Behind a cabinet door, the backs of two lock cylinders stick through a window 52 mm wide and 45 mm high; this part closes them off so that rain entering the keyways stays out of the live cabinet, and it helps to clamp the handle to sheet 1.5 to 6 mm thick. From the window's centre and the outer face of a 2 mm door, three posts for M4 screws stand at x 0, y -17.6 and at x ±21, y 17.5 and end 16 mm back; each screw carries a loose retaining washer 0.5 mm thick in front of the part, and the posts must stay clear as the part is tightened. Behind, there is room to 40 mm; 20,000 a year are needed, for -25 to +70 °C.

A closed box with a sealing edge is a natural moulding. It is made in PA6 with 30% glass, with an even 3 mm wall and draft, and measures 59 × 51.5 mm.

The edge has two steps. An outer seat 2 mm wide carries a foam seal cut 1.5 mm thick. Inside it a lip stands 1 mm higher and meets the door, so it takes the clamping force and limits the foam's squeeze to a third.

The floor's inner face lies 17.5 mm back. That is 1.5 mm behind the posts: 0.5 mm for the retaining washers and 1 mm in reserve, so that the lip always reaches the door first. On a 1.5 mm door the part sits 0.5 mm further forward, and 0.5 mm of the reserve is left.

Three 4.5 mm holes take the screws, with sealing washers under their heads. The outer edges of the back are rounded to 1.2 mm and the inner corners to 1 mm.

The part in CadQuery (millimetres):

```python
"""Cap.

The origin is on the door's outer face, 0.4 above the window's centre; z points to the front.
The heights in CAP_POSTS and CAP_Y run from the handle's lower end, 36 below the window's centre.
"""

import cadquery as cq

COVER_Y = 30
DRAFT = 1
DOOR = 2
CAP_POSTS = [(0, COVER_Y - 11.6), (-21, COVER_Y + 23.5), (21, COVER_Y + 23.5)]
CAP_W, CAP_L, CAP_Y, CAP_Z, CAP_BACK, CAP_WALL, CAP_CORNER, CAP_HOLE = 59, 51.5, 36.4, -3, -20.5, 3, 2.5, 4.5
CAP_SEAL_W = 2


def level(z):
    return cq.Workplane("XY", origin=(0, 0, z))


def rounded(width, length, radius):
    return cq.Sketch().rect(width, length).vertices().fillet(radius)


cap = (
    level(CAP_Z)
    .placeSketch(rounded(CAP_W, CAP_L, CAP_CORNER))
    .extrude(CAP_BACK - CAP_Z, taper=0.6)
    .faces("<Z")
    .edges()
    .fillet(1.2)
)

# lip inside the seal: it clamps the door and limits the squeeze
lip = (
    level(CAP_Z)
    .placeSketch(rounded(CAP_W - 2 * CAP_SEAL_W, CAP_L - 2 * CAP_SEAL_W, CAP_CORNER - 1))
    .extrude(-DOOR - CAP_Z, taper=2 * DRAFT)
)

pocket = (
    level(-DOOR)
    .placeSketch(rounded(CAP_W - 2 * CAP_WALL, CAP_L - 2 * CAP_WALL, CAP_CORNER - 1))
    .extrude(CAP_BACK + CAP_WALL + DOOR, taper=0.6)
    .faces("<Z")
    .edges()
    .fillet(CAP_WALL / 3)
)

hole = cq.Solid.makeCone(CAP_HOLE / 2, CAP_HOLE / 2 + 0.05, CAP_WALL)
holes = (
    level(CAP_BACK)
    .pushPoints([(x, y - CAP_Y) for x, y in CAP_POSTS])
    .eachpoint(lambda loc: hole.moved(loc), useLocalCoordinates=True)
)

result = cap.union(lip).cut(pocket).cut(holes)
```
